A patient's shoe stands on a foot plate, and this part holds it down across the instep while a machine swings the leg. Heights count from the plate's top, widths from a centreline through the instep's middle.

- Inner side: it turns on an M4 screw, 13 mm high, on a lug whose face toward the foot is 44.7 mm from the centreline.
- Outer side: it carries a shoe ratchet, 24 mm wide, fixed by one M4 screw about 35 mm high. The ratchet's ladder comes up from the plate and pulls the strap tight.
- Shoe: up to 80 mm wide and 68 high here; shoes vary, so it must give.
- Pull: 200 N over the foot, shared by both ends.
- It is opened and closed many times a day, and wiped with disinfectant.
- It should stand open by itself while the foot goes in.
- 200 a year.

Webbing would fall into the shoe's way, so I use a strip that keeps its arch and still bends: polypropylene sheet, 3 mm thick, which stands repeated flexing and disinfectant. It is cut flat and then set to shape.

The strip is 44 mm wide, to spread the pull over the instep. It rises from the lug, leans in by 18 degrees and goes over the foot in an arch of 35 mm inside radius. The arch's inside is about 70 mm high and 83 wide at the bottom, so it clears the largest shoe before the ratchet closes it.

Each end has a 4.5 mm hole, 10 mm from the tip at the lug and 12 at the ratchet. With 100 N at an end, the M4 screw presses on the hole with 100 / (4 x 3) = 8 MPa, against a yield near 30. The corners are rounded to 13 mm, so that none digs into a hand or ankle.

The model, in build123d:

```python
"""Instep strap. X points up from the tip at the lug, 3 mm above the plate's top. Y points across the foot from the lug's face, with the centreline at Y = 44.7. Z runs along the foot."""

from build123d import *

CLEAR = {2.5: 2.9, 2.9: 3.2, 3: 3.4, 4: 4.5, 5: 5.5, 6: 6.6, 8: 8.4}
INSTEP_W = 44
INSTEP_T = 3
INSTEP_PIVOT = 13
INSTEP_PATH = [14, (20, 18), 24, (35, 144), 24]


def disc(d, at=(0, 0)):
    return Face(Wire.make_circle(d / 2)).moved(Pos(*at))


def pad(faces, z0, z1, on=Plane.XY, mode=Mode.ADD):
    """Extrudes sketch faces between two levels of a plane."""
    faces = faces if isinstance(faces, list) else [faces]
    return extrude([f.moved(on.location * Pos(0, 0, z0)) for f in faces], amount=z1 - z0, dir=on.z_dir, mode=mode)


def pocket(faces, z0, z1, on=Plane.XY):
    pad(faces, z0, z1, on, Mode.SUBTRACT)


def holes(points, d, z0, z1, on=Plane.XY):
    pocket([disc(d, p) for p in points], z0, z1, on)


def stations(path, t):
    """Where each part of a band begins. A band starts along X with its thickness toward Y; a part is a length or (inside radius, angle to the left)."""
    spots = [Location()]
    for part in path:
        if isinstance(part, tuple):
            centre = part[0] + t if part[1] > 0 else -part[0]
            spots.append(spots[-1] * Pos(0, centre) * Rot(0, 0, part[1]) * Pos(0, -centre))
        else:
            spots.append(spots[-1] * Pos(part, 0))
    return spots


def band(path, t, width):
    """Extrudes a bent strip, width along Z."""
    sides = []
    for y in (0, t):
        for part, spot in zip(path, stations(path, t)):
            at = lambda piece: (spot * stations([piece], t)[1] * Pos(0, y)).position
            start = (spot * Pos(0, y)).position
            sides.append(Edge.make_three_point_arc(start, at((part[0], part[1] / 2)), at(part)) if isinstance(part, tuple) else Edge.make_line(start, at(part)))
    ends = [Edge.make_line(spot.position, (spot * Pos(0, t)).position) for spot in (Location(), stations(path, t)[-1])]
    pad(Face(Wire(sides + ends)), -width / 2, width / 2)


def round_end(piece, spot, t, width, r):
    """Rounds the two corners of a band's end."""
    tips = [(spot * Pos(0, t / 2, z)).position for z in (-width / 2, width / 2)]
    fillet([min(piece.edges(), key=lambda e: (e.center() - p).length) for p in tips], r)


ALONG_Y = Plane((0, 0, 0), x_dir=(0, 0, 1), z_dir=(0, 1, 0))  # sketch (z, x), level y
INSTEP_HOLE, RATCHET_AT = INSTEP_PIVOT - 3, 12

spots = stations(INSTEP_PATH, INSTEP_T)
with BuildPart() as strap:
    band(INSTEP_PATH, INSTEP_T, INSTEP_W)
    round_end(strap, spots[0], INSTEP_T, INSTEP_W, INSTEP_PATH[0] - 1)
    round_end(strap, spots[-1], INSTEP_T, INSTEP_W, INSTEP_PATH[0] - 1)
    for spot in (Pos(INSTEP_HOLE, 0), spots[-1] * Pos(-RATCHET_AT, 0)):
        holes([(0, 0)], CLEAR[4], -1, INSTEP_T + 1, Plane(spot * ALONG_Y.location))

result = strap.part
```
